Air leaves a robot vacuum cleaner's blower through an open-topped ABS duct. This piece closes the duct and fixes it to the body.

Datum: the floor under the robot's centre; x right, y forward, z up, in mm.

- The duct's rim is flat, at z 49.4, with walls 1.6 thick up to the fifth point of its middle line, and thickening from there to 2 at the last.
- Its middle line runs through (−77.6, −5.4), (−91.1, −18.9), (−91.1, −60.5), (−98, −67.5), (−124.4, −67.4) and (−137.8, −74.7).
- It is 15 wide outside up to the fourth point, 18 at the fifth and 23 at the last.
- Both ends stay open for the air. A rubber sleeve is pushed over the first end.
- A post with its top at z 49.4 stands at (−78, −42) and takes a 2.6 tapping screw.
- Pressure inside is up to 1,000 Pa, with fine dust. The joint must not leak or need service.
- 300,000 a year.

Pressure hardly loads it: 1,000 Pa on roughly 1,800 mm² is under 2 N. Tightness and quick joining matter more, so the lid is moulded in ABS like the duct and welded to it by ultrasound.

The duct's rim is flat, and against a flat plate it would melt in patches and leak. So the plate has a sharp ridge underneath, 0.3 mm high and 0.6 mm wide, along the middle of each side wall from end to end. It melts first and spreads over the rim.

It is a flat plate 1.6 mm thick, matching the duct's wall, and follows the duct's outline exactly.

Two low ribs underneath, 1.2 mm thick and deep, run along the inside of the side walls and place the lid for welding. They start 2 mm from the first end, stop 2 mm before the fifth point and leave the openings free.

The ribs stand 0.2 mm off the walls, so the ridge stays at least 0.3 mm inside the rim's edges wherever the lid lies. With a gap of 0.7 mm the lid could slide sideways by nearly half a wall's thickness, and the ridge would miss the middle of the rim. Past the fifth point the walls thicken inward to 2 mm, and ribs on the same line, 1.8 mm from the outside, would run into them.

The post's top is level with the rim, so the plate simply carries on sideways as an ear with a 2.9 mm hole. One screw then holds lid and duct together, and the duct needs no lug of its own.

The part in CadQuery (millimetres):

```python
"""Exhaust lid."""

import math
import cadquery as cq

CLEAR = {2: 2.3, 2.2: 2.5, 2.5: 2.8, 2.6: 2.9, 3: 3.4}
R_BODY = 163
PANEL_ANGLE = 59.25  # to each side of the rear
VENT_FIRST = -14
VENT_PITCH = 5
VENTS = 4
BLOWER_AT, BLOWER_Z, OUTLET_OFFSET, DUCT_W, DUCT_WALL = (-26, 8), (34, 51), 27, 15, 1.6
EXHAUST_START = 46
EXHAUST_SCREW = -78, -42
RIDGE_W, RIDGE_H, RIDGE_LEAN = 0.6, 0.3, 40  # the weld's ridge; its sides leave a tip about 0.1 wide
VENT_ANGLE, EXHAUST_END = 270 - PANEL_ANGLE + math.degrees((VENT_FIRST + (VENTS - 1) * VENT_PITCH / 2) / R_BODY), 156.7


def level(z):
    return cq.Workplane("XY", origin=(0, 0, z))


def polar(r, angle, about=(0, 0)):
    return about[0] + r * math.cos(math.radians(angle)), about[1] + r * math.sin(math.radians(angle))


def hull(plane, a, ra, b, rb):
    """The outline round two circles."""
    way = math.degrees(math.atan2(b[1] - a[1], b[0] - a[0]))
    turn = math.degrees(math.acos((ra - rb) / math.dist(a, b)))
    return (
        plane.moveTo(*polar(ra, way + turn, a))
        .threePointArc(polar(ra, way + 180, a), polar(ra, way - turn, a))
        .lineTo(*polar(rb, way - turn, b))
        .threePointArc(polar(rb, way, b), polar(rb, way + turn, b))
        .close()
    )


def outlet(run):
    """A point on the middle line of the blower's outlet."""
    return polar(run, 225, polar(OUTLET_OFFSET, 135, BLOWER_AT))


def mitre(a, b, distance):
    """The step to the left of a corner between two directions that moves both its lines by the distance."""
    return cq.Vector(-a.y - b.y, a.x + b.x) * (distance / (1 + a.dot(b)))


def exhaust_sides(inset, past=0):
    """Past the left wheel and round the bin's corner to the vent, where it widens."""
    line = [cq.Vector(*p) for p in (outlet(EXHAUST_START - past), outlet(65), (outlet(65)[0], -60.5), (-98, -67.5), polar(141.5, VENT_ANGLE), polar(EXHAUST_END + past, VENT_ANGLE))]
    ways = [(b - a).normalized() for a, b in zip(line, line[1:])]
    sides = [[], []]
    for point, a, b, w in zip(line, [ways[0], *ways], [*ways, ways[-1]], [DUCT_W] * 4 + [DUCT_W + 3, DUCT_W + 8]):
        out = mitre(a, b, w / 2 - inset)
        sides[0].append(point + out)
        sides[1].append(point - out)
    return sides


def exhaust_plan(inset, past=0):
    left, right = exhaust_sides(inset, past)
    return level(top).polyline(left + right[::-1]).close()


def trim(side, past):
    """Take the extra length off both ends of a side."""
    way = cq.Vector(*polar(1, VENT_ANGLE))
    start = side[0] + (side[1] - side[0]).normalized() * past
    last = side[-1] - side[-2]
    return [start, *side[1:-1], side[-1] - last * (past / last.dot(way))]


def offset(points, distance):
    """Move every edge of a closed outline to its left."""
    moved = []
    for before, point, after in zip(points[-1:] + points[:-1], points, points[1:] + points[:1]):
        moved.append(point + mitre((point - before).normalized(), (after - point).normalized(), distance))
    return moved


top = BLOWER_Z[1] - DUCT_WALL
lid = (
    exhaust_plan(0)
    .extrude(DUCT_WALL)
    .union(hull(level(top), EXHAUST_SCREW, 3.2, (EXHAUST_SCREW[0] - 8, EXHAUST_SCREW[1]), 4).extrude(DUCT_WALL))
    .cut(level(top).moveTo(*EXHAUST_SCREW).circle(CLEAR[2.6] / 2).extrude(DUCT_WALL))
)

# tongue that locates the weld
tongue = (
    exhaust_plan(DUCT_WALL + 0.2, -2)
    .extrude(-1.2)
    .cut(exhaust_plan(DUCT_WALL + 1.4, 0).extrude(-1.2))
    # it ends before the duct's walls thicken
    .cut(level(top).moveTo(polar(141.5, VENT_ANGLE)[0] + 2 - 30 / 2, -70).rect(30, 40).extrude(-1.2))
)
lid = lid.union(tongue)

# melts first, along the middle of each side wall
lean = RIDGE_H * math.tan(math.radians(RIDGE_LEAN))
outer_sides = exhaust_sides((DUCT_WALL - RIDGE_W) / 2, DUCT_WALL)
inner_sides = exhaust_sides((DUCT_WALL + RIDGE_W) / 2, DUCT_WALL)
for outer, inner, inward in zip(outer_sides, inner_sides, (-1, 1)):
    base = trim(outer, DUCT_WALL) + trim(inner, DUCT_WALL)[::-1]
    ridge = (
        level(top)
        .polyline(base)
        .close()
        .workplane(offset=-RIDGE_H)
        .polyline(offset(base, inward * lean))
        .close()
        .loft(ruled=True)
    )
    lid = lid.union(ridge)

result = lid
```
